The drive wheel of an indoor robot is built round this part, which carries the tyre and encloses motor and gears; it takes 500 N from the floor, 1.6 kN at a hard bump, and 24 N·m at its peak. Distances run outboard from the tyre's middle: a rubber tread with a 28 mm wide foot is bonded on at 168 mm diameter; a cover closes the inboard side at -15 with a 150.94 mm spigot and six M3 screws on 158 mm; a 148 mm rotor spins inside, up to +12.5. An 86 mm ring gear ends at +31, with four M3 threads on 77 mm; beyond it the planet carrier is 63 mm across up to +38, 26 mm across up to +40.7 and 20.4 mm across up to +41.4; a 32 × 9 mm bearing sits at +42 to +51, outside it a 28 × 3 mm sealing cap. A chassis beam stands at +56. The wheel gets wet when floors are mopped, and 400 are needed a year.

Gear, bearing and tread must share one axis, so the hub is turned from 6061-T6 and its bearing seat is fine-turned. Paint protects the outside.

A bore of 151 mm clears the rotor by 1.5 mm and takes the cover's spigot. The rim round it is 8.5 mm thick, enough for six M3 threads 9 mm deep. A groove 10 mm wide and 1.5 mm deep locks the tread in place besides its bond.

A 3 mm web leads in to a 92 mm boss. The ring gear seats in it at 86 mm against a shoulder at +31, and four screws through the boss's end wall pull it home.

The bearing goes in from inside and rests against a lip at +51. The lip's 28 mm bore takes the sealing cap. The hub ends at +55, 1 mm short of the beam, in a nose only 44 mm across.

CAD program (CadQuery, mm):

```python
"""Hub."""

import cadquery as cq

TYRE_W = 31
RIM_R = 84
TYRE_KEY = (RIM_R - 1.5, -5, 5)
PRESS = 0.02
OUTER_BEARING_Z = 42
CARRIER_Z = 31
RING_GEAR_R = 43
HUB_Z = 18
JOINT_Z = -15
HUB_BORE_R = 75.5
BULGE_R = 46
COVER_PCD = 158
OUTER_SEAT = (32 - PRESS) / 2  # for 6002
GEAR_SCREWS_PCD = 77
HUB_FACE, HUB_END, PLUG_R, RIM_BEVEL = 42, 55, 14, HUB_Z - TYRE_W / 2
HUB = [(HUB_BORE_R, JOINT_Z), (RIM_R, JOINT_Z), (RIM_R, TYRE_W / 2), (RIM_R - RIM_BEVEL, HUB_Z), (BULGE_R, HUB_Z), (BULGE_R, HUB_FACE), (22, HUB_FACE),
       (22, HUB_END), (PLUG_R, HUB_END), (PLUG_R, OUTER_BEARING_Z + 9), (OUTER_SEAT, OUTER_BEARING_Z + 9), (OUTER_SEAT, 39), (35.8, 39), (35.8, CARRIER_Z), (RING_GEAR_R, CARRIER_Z),
       (RING_GEAR_R, HUB_Z - 3), (HUB_BORE_R, HUB_Z - 3)]
CLEAR = {3: 3.4, 4: 4.5, 5: 5.5, 6: 6.6, 8: 9, 10: 11}
PITCH = {3: 0.5, 4: 0.7, 5: 0.8, 6: 1, 8: 1.25}


def broken(points, edge=0.5):
    """A half section with its outside corners chamfered."""
    out = []
    for a, b, c in zip(points[-1:] + points[:-1], points, points[1:] + points[:1]):
        u, v = (cq.Vector(a) - cq.Vector(b)).normalized(), (cq.Vector(c) - cq.Vector(b)).normalized()
        out += [(b[0] + edge * w.x, b[1] + edge * w.y) for w in (u, v)] if b[0] > 0 and v.cross(u).z > 0.99 else [b]
    return out


def turned(points):
    return cq.Workplane("XZ").polyline(points).close().revolve(360, (0, 0, 0), (0, 1, 0))


key_r, key_z0, key_z1 = TYRE_KEY
groove = turned([(key_r, key_z0), (key_r + 3, key_z0), (key_r + 3, key_z1), (key_r, key_z1)])

joint = cq.Workplane("XY", origin=(0, 0, JOINT_Z))
face = cq.Workplane("XY", origin=(0, 0, HUB_FACE))

result = (
    turned(broken(HUB))
    .cut(groove)
    # M3 threads in the inboard face, for the cover's screws, with the tap drill's run-on
    .copyWorkplane(joint)
    .polarArray(COVER_PCD / 2, 0, 360, 6)
    .circle(3 / 2)
    .cutBlind(9)
    .copyWorkplane(joint)
    .polarArray(COVER_PCD / 2, 0, 360, 6)
    .circle((3 - PITCH[3]) / 2)
    .cutBlind(9 + 3 * PITCH[3])
    .copyWorkplane(face)
    .polarArray(GEAR_SCREWS_PCD / 2, 45, 360, 4)
    .circle(CLEAR[3] / 2)
    .cutBlind(CARRIER_Z - HUB_FACE)
)
```
